To take the play out of a roller-guided carriage, one roller of each facing pair must shift toward its rod by up to 0.4 mm either way from nominal, and then be locked. The roller's inner ring has an 8 mm bore, is 12.5 mm across and 11 mm long. A loose spacer, 2 mm thick with an 8.1 mm bore, stands between it and the carriage. An M5 screw passes through everything into a nut on the carriage's far side; its hole lies 14 mm from the rod's axis, which is also the roller's nominal distance. Setting is done with a spanner from the roller's free side, where a profile's flank stands 8.5 mm from the screw's axis. The lock must squeeze the inner ring, not the adjusting part. Dry indoor use, 1,600 a year.

Turning an off-centre sleeve about the fixed screw moves the roller. An offset of 0.5 mm covers the 0.4 mm asked; at nominal it points along the travel, so either direction of turn gives adjustment.

The sleeve is 7.98 mm across, with a 5.1 mm hole 0.5 mm off its axis. The thinnest wall is 0.94 mm, so it must not carry the clamping force. The sleeve is therefore 12 mm long: it passes the 11 mm ring, enters the spacer by 1 mm and stops 1 mm short of the carriage. The force runs from the screw's head through a 12 mm collar into ring and spacer.

The hexagon is 10 mm across flats and 5 mm high. It is centred on the hole, not on the sleeve, so it turns on the spot and its corners keep 2.7 mm from the profile.

It is turned from stainless 303, which needs no plating on the close fit. The hexagon is milled off-centre, and then locates the bush in the jig that drills the hole.

The model, in FreeCAD:

```python
"""Eccentric bush. The roller's inner ring sits on it at z = 0, and the spacer on its end; hole and hexagon are offset toward +x."""

import math

import FreeCAD as App
import Part
from FreeCAD import Vector

LEAD_IN = 0.4
AXLE_D = 7.98
COLLAR_D = 12  # where the bush clamps the inner ring
ECCENTRIC, BUSH_LENGTH, BUSH_BORE, BUSH_COLLAR_T, BUSH_HEX, BUSH_HEX_H = 0.5, 12, 5.1, 1, 10, 5

axle = Part.makeCylinder(AXLE_D / 2, BUSH_LENGTH)
end_edges = [e for e in axle.Edges if e.CenterOfMass.z > BUSH_LENGTH - 0.01]
axle = axle.makeChamfer(LEAD_IN, end_edges)

collar = Part.makeCylinder(COLLAR_D / 2, BUSH_COLLAR_T, Vector(0, 0, -BUSH_COLLAR_T))

hex_r = BUSH_HEX / 2 / math.cos(math.radians(30))
corners = [
    Vector(
        ECCENTRIC + hex_r * math.cos(math.radians(60 * i)),
        hex_r * math.sin(math.radians(60 * i)),
        -BUSH_COLLAR_T,
    )
    for i in range(6)
]
hexagon = Part.Face(Part.makePolygon(corners + corners[:1])).extrude(Vector(0, 0, -BUSH_HEX_H))

bottom = -BUSH_COLLAR_T - BUSH_HEX_H
bore = Part.makeCylinder(BUSH_BORE / 2, BUSH_LENGTH - bottom + 2, Vector(ECCENTRIC, 0, bottom - 1))

result = axle.multiFuse([collar, hexagon]).removeSplitter().cut(bore)
Part.show(result)
```
